This lid keeps water off the left steering motor and gears on a robot mower's rocking front axle. Take x outward from the midline, y rearward from the kingpin and z from the ground. It closes over a foam gasket whose squeezed top lies at z 182, on the line (119, −42), (228, −33), (228, 34), (119, 34), with corner radii of 6, 19, 19 and 6.

Inside, a motor 36 in diameter stands at (154, 0) up to z 217. Two posts of the axle end at z 196, at (161, 24) and (150, −28.8), with holes for 4.2 mm screws from below. Leads leave inward through a grommet for a 22 mm hole, at y −21.4, z 196, in a panel of 2.4. When the axle rocks, a wing passes close above, so stay below z 221. Stones and jets hit it; 12,000 a year.

Height decides this cover: the motor ends at z 217 and the wing allows 221. A roof of 2.4 mm between z 217.6 and 220 leaves 0.6 over the motor and 1 mm below the limit. So thin a roof near a working motor should be stiff and stand warmth, hence PA6-GF30, injection-moulded.

The walls are 2.4 mm too, which is what the grommet wants. They lean in by 1.2 mm up to z 214 and then slope to the roof, which trims the outer corner that comes nearest the wing when the axle rocks. The lean is also the mould's draft.

Two cored bosses hang from the roof to z 196 and meet the axle's posts. The screws come from below, so the lid has no hole in its top, and the posts set the gasket's squeeze however hard the screws are driven. The only opening is the 22 mm port in the inner wall, away from the wheel's spray; a slide forms it.

CAD program (CadQuery, mm):

```python
"""Left steering cover."""

import math
import cadquery as cq

RIB = 2
FINE_DRAFT = 0.6
BOSS = 8.2
PILOT = 3.3
GROMMET_HOLE = 22
BEAM_TOP = 180
BOX_PLAN, BOX_EAVE, BOX_TOP = [(119, -42, 6), (228, -33, 19), (228, 34, 19), (119, 34, 6)], 214, 220
BOX_SCREWS, BOX_SEAT, BOX_PORT = [(161, 24), (150, -28.8)], 196, (-21.4, 196)
GASKET_GAP = 2


def lean(height, draft):
    return abs(height) * math.tan(math.radians(draft))


def inset(points, d):
    """Corners (x, y, radius) of a convex, counterclockwise outline that is drawn in by d."""
    at = [cq.Vector(x, y, 0) for x, y, _ in points]
    out = []
    for k, p in enumerate(at):
        a, b = (p - at[k - 1]).normalized(), (at[(k + 1) % len(at)] - p).normalized()
        q = p + cq.Vector(-a.y - b.y, a.x + b.x, 0) * (d / (1 + a.dot(b)))
        out.append((q.x, q.y, max(points[k][2] - d, 0.4)))
    return out


def ring(points):
    """A closed line through rounded corners (x, y, z, radius)."""
    at, corners, edges = [cq.Vector(*p[:3]) for p in points], [], []
    for k, p in enumerate(at):
        r = points[k][3]
        a, b = (at[k - 1] - p).normalized(), (at[(k + 1) % len(at)] - p).normalized()
        half = a.getAngle(b) / 2
        corners.append((p + a * (r / math.tan(half)), p + (a + b).normalized() * (r / math.sin(half) - r), p + b * (r / math.tan(half))))
    for corner, following in zip(corners, corners[1:] + corners[:1]):
        edges.append(cq.Edge.makeThreePointArc(*corner))
        edges.append(cq.Edge.makeLine(corner[-1], following[0]))
    return cq.Wire.assembleEdges(edges)


def skin(rings):
    """A ruled loft through rings of corners."""
    return cq.Workplane(obj=cq.Solid.makeLoft([ring(r) for r in rings], True))


def level(points, z, d=0):
    return [(x, y, z, r) for x, y, r in inset(points, d)]


def peg(x, y, tip, root, d, draft=FINE_DRAFT):
    """A round of diameter d at its tip, which grows by the draft toward its root."""
    height = root - tip
    return cq.Workplane(obj=cq.Solid.makeCone(d / 2, d / 2 + lean(height, draft), height, cq.Vector(x, y, tip)))


def boss(x, y, tip, root, d=BOSS, pilot=PILOT):
    """A cored boss for a tapping screw."""
    return peg(x, y, tip, root, d).cut(peg(x, y, tip, root, pilot, -0.5))


def box_hull(d):
    return skin([level(BOX_PLAN, BEAM_TOP + GASKET_GAP - d, d), level(BOX_PLAN, BOX_EAVE - 0.4 * d, d + 1.2), level(BOX_PLAN, BOX_TOP - d, 5.4 + 0.4 * d)])


def make_steering_cover_left():
    cavity = box_hull(RIB + 0.4)
    for x, y in BOX_SCREWS:
        cavity = cavity.cut(boss(x, y, BOX_SEAT, BOX_TOP))
    port = (
        cq.Workplane("YZ", origin=(BOX_PLAN[0][0] - 2, 0, 0))
        .center(*BOX_PORT)
        .circle(GROMMET_HOLE / 2)
        .extrude(8)
    )
    return box_hull(0).cut(cavity).cut(port)


result = make_steering_cover_left()
```
